- Side wall of a drawer for bottles up to 250 mm tall. Two to a drawer, 800 a year.
- z = 0 is the cabinet floor; a fixed board closes the space at z = 309. y = 0 is the drawer front's inner face; the cabinet's back is at y = 391.6.
- A bought ball slide runs along the outer face, centred at z = 55. The slide is 350 mm long, and its inner member has three holes for 3.5 × 12 screws, at y = 51, 179 and 307; its web takes up 2 mm of each screw.
- Front and back boards of the box are 12 mm thick. The bottom is 4 mm thick, with its underside at z = 25.
- The wall carries half of 100 N of bottles and a 5.5 kg drawer, about 80 N, pulled out 255 mm.

I make the wall 285 high, from z = 17 to 302. It steadies tall bottles and still clears the board above by 7 mm. At 358 long it covers the slide with 4 mm to spare at each end.

The material is 12 mm veneered MDF, routed and varnished. The slide's screws reach 10 mm into it, so their pilots are 10.5 deep and stay inside the board.

Rebates 6 deep and 12 long take the front and back boards, which gives glue two faces and locates the corner. The bottom's groove is 4.4 wide and 5 deep, with 8 mm of board below it. As it is shallower than the rebates, it can run straight through and never shows at the ends.

The slide holes are symmetrical about mid-length, so one part turned end for end makes both sides.

The model, in OpenSCAD:

```openscad
/*
Deep box side, the left one. Its origin is at mid-length and mid-thickness on the lower edge:
y = 0 here is y = 179 in the brief, and z = 0 is z = 17. The slide's face looks to -X.
*/

$fn = 96;

THIN = 12;  // the box's four walls
PANEL = 4;  // its bottom
BUMPER_H = 4;
GROOVE_DEEP = 5;
FIT = 0.4;
GROOVE_W = PANEL + FIT;
PILOT_D = 2.5;
SHORT_PILOT = 10.5;
PITCH = 32;
SLIDE_L = 350;
BOX_L = SLIDE_L + 2 * BUMPER_H;
REBATE = 6;
BOTTOM_Z = 8;
SLIDE_UP = 38;
RUNNER_YS = [for (i = [-1, 0, 1]) BOX_L / 2 + 4 * PITCH * i];
DEEP_BOX_H = 285;

height = DEEP_BOX_H;
eps = 0.01;

module rebates() {
    for (y = [-BOX_L / 2, BOX_L / 2])
        translate([THIN / 2, y, height / 2])
            cube([2 * REBATE, 2 * THIN, height + 2 * eps], center = true);
}

module groove() {
    translate([THIN / 2 - GROOVE_DEEP, -BOX_L / 2, BOTTOM_Z])
        cube([2 * GROOVE_DEEP, BOX_L, GROOVE_W]);
}

module pilots() {
    for (y = RUNNER_YS)
        translate([-THIN / 2 - eps, y - BOX_L / 2, SLIDE_UP])
            rotate([0, 90, 0])
                cylinder(d = PILOT_D, h = SHORT_PILOT + eps);
}

difference() {
    translate([-THIN / 2, -BOX_L / 2, 0])
        cube([THIN, BOX_L, height]);
    rebates();
    groove();
    pilots();
}
```
